A floor lamp's 12 mm pole slides out of its stem through this bright fitting, which also houses the height lock. Heights are from the stem tube's top face, radii from the pole's axis.

- The tube is 18 mm across, with M18 × 1 on its top 8 mm. The end of that thread should not show.
- On the tube's face sit, in order, a plastic guide 3.5 mm long, a loose ring 7 mm long with 0.25 mm of end float, and a second guide. The guides are 16.02 mm outside and must be held firmly; the ring is 15.2 mm and must float.
- An M6 × 1 stud presses radially on the ring at 7 mm height, with 500 N in use and 1,250 N under a hard thumb.
- The stud's lever begins at 17.95 mm radius.
- Lifting the lamp by the pole pushes the guides upward with 40 N.
- It must tighten without tool marks on the outside.

The stud's thread needs a thick wall, yet the collar should look slim. Putting the bore 2.5 mm off centre in a 26 mm body gives 7.5 mm of thread on one side and 2.5 mm of wall beside the bore on the other. A concentric body would need 31 mm.

It is turned from free-cutting brass bar, bored off centre in eccentric jaws, cross-tapped, polished and chromed. From below, a 2 mm skirt of 18.3 mm bore hides the end of the tube's thread. The M18 thread follows, then its run-out groove, then a 16 mm bore that presses on the guides and leaves the ring 0.4 mm free all round. A lip with a 13 mm hole passes the pole and holds the upper guide down.

The groove, 18.3 mm across and 2 mm wide, lies at the M18 thread's shoulder, since a tool cannot finish a thread right up to one. The tube's end has a 0.5 mm chamfer, so without the groove a run-out of 2 mm would keep the collar 1.5 mm off the tube's face and bare 0.5 mm of the tube's thread, whose end lies only 1 mm inside the skirt. Beside the groove, 5 mm of thread remain, and 1.35 mm of wall on the thin side, as at the skirt.

The top carries a rounded 17 mm bead and a 2.5 mm hole, 3 mm deep, for a pin spanner.

The part in CadQuery (millimetres):

```python
"""Collar. The bore lies off centre, so that the thick side takes the clamp's thread.

z = 0 is the collar's lower end, 9 mm below the stem tube's top face.
"""

import cadquery as cq

NECK_D = 18
TUBE_D = NECK_D
COLLAR_D, COLLAR_H, COLLAR_OFFSET = 26, 25, 2.5
BEAD_D, BEAD_H, BEAD_R = 17, 2, 1.5
SPANNER_D, SPANNER_X, SPANNER_DEPTH = 2.5, 11.5, 3  # hole for a pin spanner in the collar's top
COLLAR_THREAD, COLLAR_BORE, LIP_D = 9, 16, 13  # M18 x 1, the liners' room and the lip over them
SKIRT_D, SKIRT_H = 18.3, 2  # covers the end of the tube's thread and of its coat
RELIEF_W = 2  # run-out groove at the thread's shoulder, as wide across as the skirt's bore
LINER_L = 3.5
RING_L = 7
RING_FLOAT = 0.25
ROOM_H = COLLAR_THREAD + 2 * LINER_L + RING_L + RING_FLOAT
SCREW_D = 6
SCREW_H = COLLAR_THREAD + LINER_L + RING_L / 2
EDGE = 0.5

collar = (
    cq.Workplane("XY")
    .center(COLLAR_OFFSET, 0)
    .circle(COLLAR_D / 2)
    .extrude(COLLAR_H)
    .edges("%CIRCLE")
    .chamfer(EDGE)
)
bead = (
    cq.Workplane("XY", origin=(0, 0, COLLAR_H))
    .circle(BEAD_D / 2)
    .extrude(BEAD_H)
    .faces(">Z")
    .edges()
    .fillet(BEAD_R)
)
collar = collar.union(bead)

for diameter, height in (
    (LIP_D, COLLAR_H + BEAD_H),
    (COLLAR_BORE, ROOM_H),
    (TUBE_D, COLLAR_THREAD),
    (SKIRT_D, SKIRT_H),
):
    collar = collar.cut(cq.Workplane("XY").circle(diameter / 2).extrude(height))

relief = (
    cq.Workplane("XY", origin=(0, 0, COLLAR_THREAD))
    .circle(SKIRT_D / 2)
    .extrude(-RELIEF_W)
)
spanner_hole = (
    cq.Workplane("XY", origin=(SPANNER_X, 0, COLLAR_H))
    .circle(SPANNER_D / 2)
    .extrude(-SPANNER_DEPTH)
)
screw_hole = (
    cq.Workplane("YZ")
    .center(0, SCREW_H)
    .circle(SCREW_D / 2)
    .extrude(COLLAR_D)
)

result = collar.cut(relief).cut(spanner_hole).cut(screw_hole)
```
